- Locates an exchangeable finger on a gripper's jaw, round the finger's screw.
- Jaw side: seat 7 H8, 1.5 mm deep, with an M5 thread below it.
- Finger side: seat 7 H8, at least 1.6 mm deep.
- An M5 screw passes through the middle.
- Side load up to 590 N, when one jaw alone meets the work.
- Fingers are changed often, by hand, by people who don't know the unit. The sleeve must not get lost with the old finger.
- Indoors; 8,000 a year.

A loose sleeve could leave with either part, so this one has two diameters. The jaw's half is 7.03 mm and presses into its seat. The finger's half is 6.98 mm and slips into a 7 H8 seat with at least 0.02 mm of play, so a finger comes off by hand and the sleeve stays behind.

It is turned from 303 stainless bar, which cuts freely and needs no plating. Each half is 1.5 mm high, 3 mm in all. The 5.3 mm bore clears the M5 screw and leaves a wall of 0.84 mm. Chamfers of 0.25 mm at both ends lead it into the seats.

If one sleeve takes the whole 590 N, the pressure on the finger's half is 590 / (7 × 1.25) = 67 MPa, which is low for steel.

The model, in OpenSCAD:

```openscad
// Centring sleeve. The lower half slips into a finger's seat 7 H8.

$fn = 96;

sleeve_d = 7;
sleeve_press = 0.03;
sleeve_play = 0.02;
sleeve_bore = 5.3;
sleeve_h = 3;
sleeve_seat = 1.5;
sleeve_edge = 0.25;

module sleeve() {
    r_bore = sleeve_bore / 2;
    r_slip = (sleeve_d - sleeve_play) / 2;
    r_press = (sleeve_d + sleeve_press) / 2;

    rotate_extrude()
        polygon([
            [r_bore, 0],
            [r_slip - sleeve_edge, 0],
            [r_slip, sleeve_edge],
            [r_slip, sleeve_h - sleeve_seat],
            [r_press, sleeve_h - sleeve_seat],
            [r_press, sleeve_h - sleeve_edge],
            [r_press - sleeve_edge, sleeve_h],
            [r_bore, sleeve_h]
        ]);
}

sleeve();
```
